Two nested sheet jaws of a spring clip turn on this pin. It passes four ears, each 0.46 mm thick with a 2.1 mm hole; the outer pair measures 7.4 mm over its outside faces, and the inner pair must keep turning freely. Between the ears a spring coil with a 4.9 mm inside diameter lies round the pin. When the clip grips thick work at its rearmost tooth, the spring and the bite together pull on the pin with about 40 N, shared by its two ends. It goes in from one side after the spring and jaws are nested, and must then stay for good. 200,000 a year, for indoor use.

The pin must be closed at its second end without squeezing the ears together, or the jaws would bind. A semi-tubular rivet does this: its hollow end flares under a light press, where a solid end needs a heavy blow.

It is cold headed from C10C, soft enough to flare without splitting, and nickel plated. The shank is 2 mm, with 0.1 mm of play in the holes. The head is 3.2 mm across and 0.6 mm thick, and the flare reaches the same 3.2 mm.

The bore is 1.3 mm and starts 1.8 mm from the middle, so the hollow reaches just past the ears at one end and the rest stays solid. There the wall is 0.35 mm. Half of the 40 N on that ring of 1.8 mm² gives 11 MPa in shear, so the hollow costs no useful strength.

CAD program (CadQuery, mm):

```python
"""Rivet. Semi-tubular, along y; its hollow end is flared after fitting."""

import cadquery as cq

OUTER_W = 7.4
RIVET_D, RIVET_HEAD, RIVET_HEAD_H, RIVET_BORE, RIVET_FLOOR, RIVET_GRIP = 2, 3.2, 0.6, 1.3, 1.8, OUTER_W / 2
flared = True

wall = (RIVET_D - RIVET_BORE) / 2
proud = wall if flared else wall * (RIVET_HEAD**2 - RIVET_BORE**2) / (RIVET_D**2 - RIVET_BORE**2)

head = cq.Workplane("ZX", origin=(0, -RIVET_GRIP - RIVET_HEAD_H, 0)).circle(RIVET_HEAD / 2).extrude(RIVET_HEAD_H)
shank = (
    cq.Workplane("ZX", origin=(0, -RIVET_GRIP - RIVET_HEAD_H, 0))
    .circle(RIVET_D / 2)
    .extrude(RIVET_HEAD_H + 2 * RIVET_GRIP + proud)
)
rivet = head.union(shank)
if flared:
    rivet = rivet.union(cq.Workplane("ZX", origin=(0, RIVET_GRIP, 0)).circle(RIVET_HEAD / 2).extrude(wall))
rivet = rivet.cut(cq.Workplane("ZX", origin=(0, RIVET_FLOOR, 0)).circle(RIVET_BORE / 2).extrude(OUTER_W))

result = rivet
```
